Design the piece that joins a robot hand's wrist to the bracket on its arm. Put the datum at the centre of the wrist, x across the hand and y toward the arm.

The hand ends in an oval collar with half axes of 30.4 (x) and 22.4 mm (y), which is bonded into your part. A wrist ring, 3 mm thick and with outer half axes of 34.5 (x) and 26.5 mm (y), is bonded between your part's front face and a 0.6 mm shoulder on the collar. Cables and air tubes leave through the collar, so its end must stay open. The bracket lies flat against the rear face and takes two M4 screws at x ±27, y 34, with 12 mm washers. The arm's own face is at y 46; don't touch it.

A firm handshake pushes the knuckles toward the arm with 50 N, 86 mm in front of the bracket. Five a year, used indoors.

The load is 50 × 86 = 4300 N·mm, and all of it crosses the line of the two screws. I take 6 mm cast acrylic, cut by laser: a flat outline with three holes needs no tooling. The tab is 72 mm wide, less two 4.5 mm holes, so the stress there is 6 × 4300 / (63 × 6²) = 11 MPa. A 3 mm sheet would see 45, too much for acrylic with cut edges. The plate is annealed after cutting, so that the edges don't craze under adhesive and load.

The oval opening has half axes of 30.6 × 22.6, for 0.2 mm of epoxy round the collar. The rim's outer half axes are 36 × 28. On the arm's side the outline runs out into a square tab that ends at y 45, 1 mm clear of the arm, with R2 corners.

The part in build123d (millimetres):

```python
"""Wrist plate. Cast acrylic, annealed after cutting, so that its edges don't craze."""

from build123d import *

COLLAR_A = 31
COLLAR_B = 23
COLLAR_STEP = 0.6  # shoulder for the wrist ring
PLATE_T = 6
PLATE_RIM = 5
PLATE_TAB_Y = 45
PLATE_CORNER = 2
BOND = 0.2  # epoxy gap round the collar; the epoxy wets the shoulder too, and is wiped to a fillet of R1 on the ring
BOLT_X = 27
BOLT_Y = 34
BOLT_HOLE = 4.5
WRIST_HOLE = (COLLAR_A - COLLAR_STEP + BOND, COLLAR_B - COLLAR_STEP + BOND)

with BuildPart() as plate:
    with BuildSketch() as outline:
        Ellipse(COLLAR_A + PLATE_RIM, COLLAR_B + PLATE_RIM)
        Rectangle(2 * (COLLAR_A + PLATE_RIM), PLATE_TAB_Y, align=(Align.CENTER, Align.MIN))
        fillet(outline.vertices().group_by(Axis.Y)[-1], PLATE_CORNER)
        Ellipse(*WRIST_HOLE, mode=Mode.SUBTRACT)
        with Locations((BOLT_X, BOLT_Y), (-BOLT_X, BOLT_Y)):
            Circle(BOLT_HOLE / 2, mode=Mode.SUBTRACT)
    extrude(amount=PLATE_T)

result = plate.part
```
